Needed: a part that closes one end of a slide's guide bar, so that two rows of small rollers in plastic cages can't creep out. 12,000 a year. Datum: the guide's middle, at the height of the rollers' axes.

- The guide's end face reaches y ±6.5, from 4 below the datum to 2.5 above. It has two M2 threads at y ±3.3, height 0, for countersunk M2 x 5 screws with 4 mm heads.
- Each cage is 2 mm wide, centred at y ±6.9, and must be caught.
- Parts of the moving table pass at y ±7.2 and at 3.1 above the datum. The fixed body lies 3.5 below it.
- At the end of the stroke a pocket closes over the part, with its sides at y ±7.1, and leaves 2.3 mm in front of the guide's end.
- Load: only the push of a drifting cage, which weighs less than a gram with its rollers.

The load is next to nothing, so a flat plate blanked from 1.5 mm stainless 304 strip is enough. It needs no coating.

The plate is 13 mm wide, the same as the guide. It covers 0.6 mm of each cage and stays 0.7 mm away from the parts that pass at 7.2 mm and 0.6 mm from the pocket's sides. Its height of 5 mm brings the upper edge level with the guide's top and leaves 1 mm above the body.

At 1.5 mm thick it keeps 0.8 mm free in the pocket. It also holds the whole 0.9 mm deep countersink, so the screw heads end flush and 3.5 mm of each screw is left for the guide. The two countersinks centre the plate, so it needs no other location. The corners are rounded to 1 mm.

CAD program (FreeCAD, mm):

```python
"""Guide stopper, drawn lying flat. Its origin is the brief's datum, on the guide's end face:
x is the brief's y, y runs along the height, and z points away from the guide."""

import FreeCAD as App
import Part
from FreeCAD import Vector

SIDES = (-1, 1)
CLEARANCE = {2: 2.2, 2.5: 2.9, 3: 3.4}
GUIDE_W = 13
STOPPER_T, STOPPER_R = 1.5, 1
GUIDE_STOPPER_W, GUIDE_STOPPER_H, GUIDE_STOPPER_Y = GUIDE_W, 5, 3.3
STOPPER_SINK = 4
width = GUIDE_STOPPER_W
height = GUIDE_STOPPER_H
holes = [s * GUIDE_STOPPER_Y for s in SIDES]

plate = Part.makeBox(width, height, STOPPER_T, Vector(-width / 2, -height / 2, 0))
corners = [e for e in plate.Edges if e.BoundBox.ZLength > STOPPER_T / 2]
plate = plate.makeFillet(STOPPER_R, corners)

hole_r = CLEARANCE[2] / 2
sink_r = STOPPER_SINK / 2
sink_depth = sink_r - hole_r  # 90 degree countersink
sink_z = STOPPER_T - sink_depth
for x in holes:
    drill = Part.makeCylinder(hole_r, sink_z, Vector(x, 0, 0))
    sink = Part.makeCone(hole_r, sink_r, sink_depth, Vector(x, 0, sink_z))
    plate = plate.cut(drill.fuse(sink))

result = plate.removeSplitter()
Part.show(result)
```
